Technicians pull a 1.1 kg power supply out of a running server by this handle, with up to 80 N straight forward. It stands on a flat steel panel, 0.8 mm thick, with its middle plane 4.8 mm from the flange of a mains inlet, and is held by two M3 screws from behind, one 30 mm above the other, that reach 5.2 mm past the panel's front. It needs room for a finger or two, may stand up to 35 mm forward, and also carries a 9.5 mm wide strap that ties the mains cord. We need 50,000 a year.

A loop of round rod is kind to fingers and lets the strap wind round it, so I bend it from 6 mm mild steel.

The screws settle the diameter: an M3 thread in the end leaves 1.5 mm of wall. Strength does not. Even taken as a simple beam over 30 mm, 80 N gives 600 N·mm, or 28 MPa.

The front bar's middle line stands 27.5 mm out. That leaves a gap 24.5 deep and 24 high for fingers, and the loop ends 30.5 mm from the panel.

Both bends have a middle radius of 6 mm, so one tool makes them. They leave 21.5 mm of straight leg, enough for a 10 mm tap hole with 8 mm of thread. The rod is bent first, then drilled and tapped in a jig, which holds the 30 mm spacing. Black powder coat protects it, with the threads masked.

The part in CadQuery (millimetres):

```python
"""Handle."""

import cadquery as cq

HANDLE_D = 6
HANDLE_SPAN = 30
HANDLE_OUT = 27.5
HANDLE_R = 6
HANDLE_TAP = 8

z = HANDLE_SPAN / 2
path = (
    cq.Workplane("YZ")
    .moveTo(0, z)
    .lineTo(-HANDLE_OUT + HANDLE_R, z)
    .tangentArcPoint((-HANDLE_OUT, z - HANDLE_R), relative=False)
    .lineTo(-HANDLE_OUT, -z + HANDLE_R)
    .tangentArcPoint((-HANDLE_OUT + HANDLE_R, -z), relative=False)
    .lineTo(0, -z)
)
handle = cq.Workplane("XZ").center(0, z).circle(HANDLE_D / 2).sweep(path)

for d, depth in ((3, HANDLE_TAP), (2.5, HANDLE_TAP + 2)):  # M3 and its tap drill
    handle = handle.cut(
        cq.Workplane("XZ").pushPoints([(0, z), (0, -z)]).circle(d / 2).extrude(depth)
    )

result = handle
```
